- The right-hand post of a robot's lift column, 997 mm tall. It guides a carriage with an arm on it.
- Datum: deck top (z 0), column's middle plane (x 0, outward positive), rail's centreline (y 0, rearward positive).
- Rail: 15 mm wide, back at x 72, z 302 to 988, M4 screws every 60 mm. It is aligned at assembly to a reference rail on the far side.
- The carriage passes at x 100. The space inside x 60 belongs to the lift screw.
- Deck and top cap: M8 screws at x 69, y −46 and +42.
- Two tie plates bear at x 65 with tongues 35.6 mm wide, with M5 screws.
- Bracket at the foot: M6 screws at z 42 and 86. Lower stop: M5 at z 248 and 280. Covers: M3.
- Load: 46 N m fore and aft, or as much sideways when the arm is held out to its side; 14 kg hanging 210 mm outside the rail.
- 40 a year.

The section hardly changes over a metre, so I extrude it in 6063-T6 and machine only what must be true. It is 32 × 108 mm, deep fore and aft against the 46 N m, with two hollow boxes joined by a web.

The rail lies in a 40 mm channel outside that web, which keeps the rail's blocks close to the post. The channel is extruded 1.5 mm proud and milled to x 72, since an extruded face isn't straight enough for a rail. This rail is set to the other one, so the seat has no ledge and leaves 12.5 mm free on each side.

Opposite, a 5 mm recess takes the tie plates. That leaves a 7 mm web, enough for the through threads of rail and bracket and for the countersunk heads of the tie screws.

Two 6.8 mm ports run the full length and are tapped M8 at both ends. They stand 88 mm apart, so 46 N m pulls a foot screw with 46 / 0.088 = 520 N. The sideways load goes into the bracket. With the arm held out to its side it is 46 + 14 × 9.81 × 0.21 = 75 N m. That bends the post the thin way, where its section modulus is 6.6 cm³, with 11 MPa; 6063-T6 yields at 170.

The part in build123d (millimetres):

```python
"""Right upright, in the robot's frame: the deck's top is at z 213, the rail's centreline at y -22, and outward is -x."""

import math
from typing import NamedTuple
from build123d import *

DECK_Z = (207, 213)
COLUMN_X = (60, 92)
COLUMN_Y = (-78, 30)
COLUMN_Z = (DECK_Z[1], 1210)
CAP_H = 16
PORT_X, PORT_Y, PORT_D, WEB_X, WEB_Y = 69, (-68, 20), 6.8, 65, (-40, -4)  # screw ports and web of the uprights
STRIP_X = 83.5
STRIP_W = 17
STRIP = 3
STRIP_SLOT = (8, 18)
BACK_PLATE = 1
COVER = 1.2
COVER_LAP = 18
RAIL_X, RAIL_Y, RAIL, RAIL_Z, RAIL_PITCH, RAIL_CHANNEL = 72, -22, 15, (515, 1201), 60, 40  # 15 mm profile rail
RAIL_STOCK, RAIL_LEDGE_Z = 1.5, (530, 1170)  # the rails' seats are milled; the left one keeps a ledge as the datum
BLOCK_L = 61.4
BLOCK_Z = (1045, 1161.3)
STROKE = 500
MOTOR_PLATE_Z = (321, 331)
CROSSBAR_Z = (1180, 1197)
FOOT_H = 25
BRACKET = (38, 62, 78)
STOP_H = 58
BUFFER_H = 8
CUTTER_R = 6.5  # inside corners that a 12 mm end mill leaves
X, Y, Z = Vector(1, 0, 0), Vector(0, 1, 0), Vector(0, 0, 1)
CUT = Mode.SUBTRACT
SIDES = (1, -1)


def size(span):
    return span[1] - span[0]


def mid(span):
    return (span[0] + span[1]) / 2


def level(z):
    return Plane.XY.offset(z)


def across_x(x):
    """A sketch plane with y to the right and z up; it extrudes toward +x."""
    return Plane.YZ.offset(x)


def facing(point, way, x=None):
    """A place whose z points that way."""
    return Location(Plane(origin=point, z_dir=way, x_dir=x or (Y if abs(Vector(way).X) > 0.9 else X)))


def outline(*corners):
    """A closed outline through corners (x, y) or (x, y, radius)."""
    ends = []
    for before, here, after in zip(corners[-1:] + corners[:-1], corners, corners[1:] + corners[:1]):
        p = Vector(*here[:2])
        if len(here) == 2:
            ends.append([p])
            continue
        a, b = (Vector(*before[:2]) - p).normalized(), (Vector(*after[:2]) - p).normalized()
        half = math.radians(a.get_angle(b)) / 2
        leg = here[2] / math.tan(half)
        ends.append([p + a * leg, p + (a + b).normalized() * here[2] * (1 / math.sin(half) - 1), p + b * leg])
    edges = []
    for here, after in zip(ends, ends[1:] + ends[:1]):
        if len(here) == 3:
            edges.append(Edge.make_three_point_arc(*here))
        if (here[-1] - after[0]).length > 1e-6:
            edges.append(Edge.make_line(here[-1], after[0]))
    return Face(Wire(edges))


def half_section(*corners):
    """The half section of a turned piece about z, through corners (diameter, z) or (diameter, z, chamfer)."""
    spots, points = [Vector(c[0] / 2, 0, c[1]) for c in corners], []
    for k, (p, c) in enumerate(zip(spots, corners)):
        points += [p + (q - p).normalized() * c[2] for q in (spots[k - 1], spots[(k + 1) % len(spots)])] if len(c) == 3 else [p]
    return Face(Wire.make_polygon(points))


def slab(face, plane, amount, mode=Mode.ADD):
    """An outline extruded from a plane, in the part that is being built."""
    extrude(plane * face, amount=amount, dir=plane.z_dir, mode=mode)


def about(middle, whole):
    return middle - whole / 2, middle + whole / 2


def handed(part, side):
    return part if side > 0 else part.mirror(Plane.YZ)


PITCH = {2.5: 0.45, 3: 0.5, 4: 0.7, 5: 0.8, 6: 1, 8: 1.25}
CLEARANCE = {3: 3.4, 4: 4.5, 5: 5.5, 6: 6.6, 8: 9}
CAP, BUTTON, SUNK = "Cap screw", "Button screw", "Countersunk screw"
HEAD = {CAP: {3: (5.5, 3), 4: (7, 4), 5: (8.5, 5), 6: (10, 6), 8: (13, 8)}, BUTTON: {3: (5.7, 1.65), 4: (7.6, 2.2), 5: (9.5, 2.75)}}
SINK, DRILL_POINT = 2.24, 0.3


class Screws(NamedTuple):
    """A pattern of screws. grip: from the head's seat to the thread; well: room above the seat; beyond: how far a through thread runs past the tip."""
    kind: str
    d: float
    length: float
    grip: float
    places: list
    well: float = 0
    beyond: float = 0

    def cleared(self):
        """For the piece under the head, where its far face is hollow: the clearance holes run right through."""
        return self._replace(grip=self.grip + 1)

    def threads(self, at=Location(), spare=1):
        """The tapped holes, as a bought unit lists them."""
        ends = [[tuple(round(v, 3) for v in (at.inverse() * p * Pos(0, 0, -z)).position) for z in (self.grip, self.length + spare)] for p in self.places]
        return [{"male": False, "d": self.d, "pitch": PITCH[self.d], "from": a, "to": b} for a, b in ends]


def on_both_sides(kind, d, length, grip, points, way, **more):
    """Screws at points on the robot's left, and their mirror images."""
    places = [facing((s * x, y, z), Vector(s * way.X, way.Y, way.Z)) for s in SIDES for x, y, z in points if s > 0 or x]
    return Screws(kind, d, length, grip, places, **more)


def drill(*patterns, at=Location()):
    """Cuts what falls on the part that is being built of each screw's counterbore, clearance hole and thread; at: where the part stands."""
    for s in patterns:
        free = CLEARANCE[s.d]
        head = SINK * s.d if s.kind == SUNK else math.ceil(HEAD[s.kind][s.d][0] + 0.3)
        top = [(0, s.well), (head, s.well), (head, 0)] if s.well else [(0, 0)] + [(head, 0)] * (s.kind == SUNK)
        seat = (free, -(head - free) / 2 if s.kind == SUNK else 0)
        if s.beyond:
            thread = [(s.d, -s.grip), (s.d, -s.length - s.beyond), (0, -s.length - s.beyond)]
        else:
            pitch = PITCH[s.d]
            core, tapped, drilled = round(s.d - pitch + 0.01, 1), s.length + 1.5 * pitch, s.length + 3.2 * pitch
            thread = [(s.d, -s.grip), (s.d, -tapped), (core, -tapped), (core, -drilled), (0, -drilled - DRILL_POINT * core)]
        shank = [seat, (free, -s.grip)] if s.grip > -seat[1] else [(s.d, -(head - s.d) / 2)]
        hole = Solid.revolve(half_section(*top, *shank, *thread[len(shank) == 1:]), 360, Axis.Z)
        with Locations(*[at.inverse() * p for p in s.places]):
            add(hole, mode=CUT)


INSIDE, OUTSIDE = COLUMN_X
FACE_Y, BACK_Y = COLUMN_Y
CHANNEL_Y, CAP_Z, FOOT_Z = about(RAIL_Y, RAIL_CHANNEL), (COLUMN_Z[1], COLUMN_Z[1] + CAP_H), (DECK_Z[1], DECK_Z[1] + FOOT_H)
BUFFER_Z = BLOCK_Z[0] - BLOCK_L / 2 - STROKE
COVER_SCREW_Y = BACK_Y - 11
COVER_SCREW_Z = (350, 1003, 1190)
STOP_AT = Pos(RAIL_X, RAIL_Y, BUFFER_Z - BUFFER_H - STOP_H / 2)
BRACKET_AT = Pos(OUTSIDE, RAIL_Y, FOOT_Z[1] + BRACKET[2] / 2)
PORT_SCREWS = on_both_sides(CAP, 8, 25, size(DECK_Z), [(PORT_X, y, DECK_Z[0]) for y in PORT_Y], -Z)
CAP_SCREWS = on_both_sides(SUNK, 8, 30, CAP_H, [(PORT_X, y, CAP_Z[1]) for y in PORT_Y], Z)
STRIP_SCREWS = on_both_sides(SUNK, 3, 12, 8, [(STRIP_X, FACE_Y, z) for z in (228, 550, 1120)], -Y, beyond=0.5)
RAIL_SCREWS = on_both_sides(CAP, 4, 16, 9.7, [(RAIL_X + 9.7, RAIL_Y, RAIL_Z[0] + 13 + k * RAIL_PITCH) for k in range(12)], X, well=5.5, beyond=1)
TIE_SCREWS = on_both_sides(SUNK, 5, 16, RAIL_X - WEB_X, [(RAIL_X, RAIL_Y + s * 13.5, mid(z)) for s in SIDES for z in (MOTOR_PLATE_Z, CROSSBAR_Z)], X)
BACK_SCREWS = on_both_sides(BUTTON, 3, 6, BACK_PLATE, [(82, BACK_Y + BACK_PLATE, z) for z in range(260, 1200, 300)], Y, beyond=0.5)
COVER_SCREWS = on_both_sides(BUTTON, 3, 6, COVER, [(OUTSIDE, COVER_SCREW_Y, z) for z in COVER_SCREW_Z], X, beyond=0.5)
STOP_SCREWS = on_both_sides(CAP, 5, 25, 18, [(RAIL_X + 18, RAIL_Y, STOP_AT.position.Z + s * 16) for s in SIDES], X, well=10, beyond=0.5)
BRACKET_SCREWS = on_both_sides(CAP, 6, 50, 43, [(RAIL_X + 43, RAIL_Y, BRACKET_AT.position.Z + s * 22) for s in SIDES], X, well=16, beyond=0.5)


def upright_section():
    """Corners of the extrusion's outside and of its two voids."""
    groove, strip, lap = about(STRIP_X, STRIP_SLOT[0]), OUTSIDE - STRIP_W, BACK_Y - COVER_LAP
    flute = lambda y: [(OUTSIDE, y - 3), (OUTSIDE - 2.5, y - 3), (OUTSIDE - 2.5, y + 3), (OUTSIDE, y + 3)]
    outside = [(INSIDE, FACE_Y), (strip, FACE_Y), (strip, FACE_Y + STRIP), (groove[0], FACE_Y + STRIP), (groove[0], FACE_Y + 8), (groove[1], FACE_Y + 8), (groove[1], FACE_Y + STRIP),
               (OUTSIDE, FACE_Y + STRIP), *flute(-58), (OUTSIDE, CHANNEL_Y[0]), (RAIL_X + RAIL_STOCK, CHANNEL_Y[0]), (RAIL_X + RAIL_STOCK, CHANNEL_Y[1]), (OUTSIDE, CHANNEL_Y[1]), (OUTSIDE, lap),
               (OUTSIDE - COVER, lap), (OUTSIDE - COVER, BACK_Y), (INSIDE, BACK_Y), (INSIDE, WEB_Y[1]), (WEB_X, WEB_Y[1]), (WEB_X, WEB_Y[0]), (INSIDE, WEB_Y[0])]
    front = [(62.5, -61), (76, -61), (76, -66), (87, -66), (87, -52.5), (89.5, -52.5), (89.5, -44.5), (62.5, -44.5)]
    rear = [(62.5, 0.5), (89.5, 0.5), (89.5, 9.5), (87, 9.5), (87, 26.5), (76, 26.5), (76, 13), (62.5, 13)]
    return outside, front, rear


side = -1

outside, *voids = upright_section()
with BuildPart() as post:
    with BuildSketch(level(COLUMN_Z[0])):
        add(outline(*outside))
        add([outline(*void) for void in voids], mode=CUT)
        with Locations(*[(PORT_X, y) for y in PORT_Y]):
            Circle(PORT_D / 2, mode=CUT)
    extrude(amount=size(COLUMN_Z))
    (front, rear), (low, top), datum = CHANNEL_Y, RAIL_LEDGE_Z, RAIL_Y - RAIL / 2
    ledge = [(front, top, CUTTER_R), (datum, top), (datum, low), (front, low, CUTTER_R)] * (side > 0)  # the right rail is set parallel to the left
    slab(outline((front, COLUMN_Z[0]), (rear, COLUMN_Z[0]), (rear, COLUMN_Z[1]), (front, COLUMN_Z[1]), *ledge), across_x(RAIL_X), RAIL_STOCK, CUT)
    drill(PORT_SCREWS, CAP_SCREWS, STRIP_SCREWS, RAIL_SCREWS, TIE_SCREWS, BACK_SCREWS, COVER_SCREWS, STOP_SCREWS, BRACKET_SCREWS)

result = handed(post.part, side)
```
